This pinion drives a mill table's leadscrew at 4.8:1, through a 48-tooth right-hand spiral bevel gear at 90° (module 1.55, 35° spiral, 10 mm face, 20° pressure angle). Heights are along the pinion's axis, from the large end of its teeth; the gear's axis is 37.2 mm up.
- A needle bearing for a 6 mm journal, 10.5 to 16.5 mm up.
- A 12 x 24 x 6 mm ball bearing, 6.8 to 12.8 mm down.
- The drive shaft: 14 mm across, its end 12.8 mm down, with an 8 mm bore 18 mm deep and a 3 mm cross hole 21.8 mm down.

The housing's bore round the teeth is at least 20.2 mm. The pinion runs either way in grease, up to 865 rpm. It carries 3.4 N m at the peak; in a jam the clutch slips at 5.7 N m at most. 5,000 a year.

The ratio gives 48/4.8 = 10 teeth, left-handed to suit the gear. In a jam, 5.7 N m at their mean radius of 6.7 mm makes 850 N. So the part is 16MnCr5: turned, its teeth milled on five axes with round roots, then case-hardened except for the shank, and ground.

Journals on both sides of the teeth share that force. In one direction the spiral also pushes the pinion away from the gear, with about 0.78 × 850 = 660 N. The shoulder under the 12 mm journal passes this straight to the end of the drive shaft, so the cross pin is spared it. The pin carries the torque, 5.7/0.008 = 710 N at each side of the 8 mm shank. In the other direction the spiral pulls the pinion toward the gear, with about 0.59 × 850 = 500 N. No shoulder takes this, so the pin must hold it too: 250 N along the shaft at each side, which makes √(710² + 250²) = 750 N there.

The teeth are 19.1 mm across the tips and clear the 20.2 mm bore. Behind them, a neck 11.8 mm across and 3 mm long lets the cutter run out before the 15 mm collar that locates the ball bearing.

The model, in build123d:

```python
"""Bevel pinion. Its shank slides in the drive shaft, and is turned there until the cross holes meet."""

from math import acos, atan, cos, degrees, pi, radians, sin, tan
from build123d import *

SCREW_AXIS = 226
BACKLASH = 0.06
BEVEL_MODULE, PINION_TEETH, BEVEL_TEETH, BEVEL_FACE, SPIRAL, BEVEL_SHIFT = 1.55, 10, 48, 10, 35, 0.4
NORMAL_MODULE = BEVEL_MODULE * cos(radians(SPIRAL))
APEX = BEVEL_MODULE * BEVEL_TEETH / 2  # from the pinion's heel to the leadscrew's axis
HEEL = SCREW_AXIS - APEX
PILOT_BEARING = (6, 10, 6)
B6901 = (12, 24, 6, 15.8)
K5 = 0.006
NECK_BEARING_Z = 176
PINION_PIN_Z = 167
SHANK_D = 8
SHANK_L = 16
ON_FLOOR = (Align.CENTER, Align.CENTER, Align.MIN)


def polar(radius, angle):
    return radius * cos(radians(angle)), radius * sin(radians(angle))


def turned(*points):
    """The (radius, z) section revolved about z."""
    with BuildPart() as part:
        with BuildSketch(Plane.XZ):
            Polygon(*points, align=None)
        revolve(axis=Axis.Z)
    return part.part


def toothed(module, teeth, shift, helix=0, round_root=False):
    """The section of a 20 degree involute gear, a tooth on +x."""
    pressure = atan(tan(radians(20)) / cos(radians(helix)))
    pitch = module * teeth / 2 / cos(radians(helix))
    base, tip, root = pitch * cos(pressure), pitch + module * (1 + shift), pitch - module * (1.25 - shift)

    def flank(r, side):
        roll = acos(min(base / r, 1))
        half = (pi / 2 + 2 * shift * tan(radians(20))) / teeth - BACKLASH / 2 / pitch
        return r, side * degrees(half + tan(pressure) - pressure - tan(roll) + roll)

    foot, step = root + 0.45 * module * round_root, 360 / teeth
    rise = [foot, (foot + 2 * tip) / 3 - 0.3 * module, tip]
    with BuildSketch() as section:
        with BuildLine():
            for k in range(teeth):
                up, down = ([polar(r, a + k * step) for r, a in (flank(r, side) for r in rise)] for side in (-1, 1))
                ThreePointArc(*up)
                ThreePointArc(up[2], polar(tip, k * step), down[2])
                ThreePointArc(*down)
                ThreePointArc(down[0], polar(root, (k + 0.5) * step), polar(foot, flank(foot, -1)[1] + (k + 1) * step))
        make_face()
    return section.face()


def pinion_profile(stock=0):
    """z = 0 at the heel of the teeth; stock is left for grinding."""
    tip = BEVEL_MODULE * PINION_TEETH / 2 + NORMAL_MODULE * (1 + BEVEL_SHIFT)
    pilot, journal, shank = (d / 2 + stock for d in (PILOT_BEARING[0] - 0.005, B6901[0] + K5, SHANK_D - 0.01))
    foot = NECK_BEARING_Z - HEEL
    collar, top, end = foot + B6901[2], BEVEL_FACE + PILOT_BEARING[2] + 0.5, foot - SHANK_L
    return [(0, top), (pilot - 0.5 - stock, top), (pilot, top - 0.5 - stock), (pilot, BEVEL_FACE), (tip * (1 - BEVEL_FACE / APEX), BEVEL_FACE), (tip, 0), (5.9, 0),
            (5.9, -3), (7.5, -3), (7.5, collar), (journal, collar), (journal, foot), (shank, foot), (shank, end + 0.5 + stock), (shank - 0.5 - stock, end), (0, end)]


section = toothed(NORMAL_MODULE, PINION_TEETH, BEVEL_SHIFT, SPIRAL, round_root=True)
twist = degrees(tan(radians(SPIRAL)) / (BEVEL_MODULE * PINION_TEETH / 2 * (1 - BEVEL_FACE / 2 / APEX)))  # degrees a mm, left-handed
with BuildPart() as pinion:
    add(turned(*pinion_profile()))
    Cylinder(10, BEVEL_FACE, align=ON_FLOOR, mode=Mode.SUBTRACT)
    loft([Pos(Z=z) * Rot(Z=-twist * z) * section.scale(1 - z / APEX) for z in (BEVEL_FACE * k / 16 for k in range(17))])
    with Locations(Location((0, 0, PINION_PIN_Z - HEEL), (0, 90, 0))):
        Hole(1.5)

result = pinion.part
```
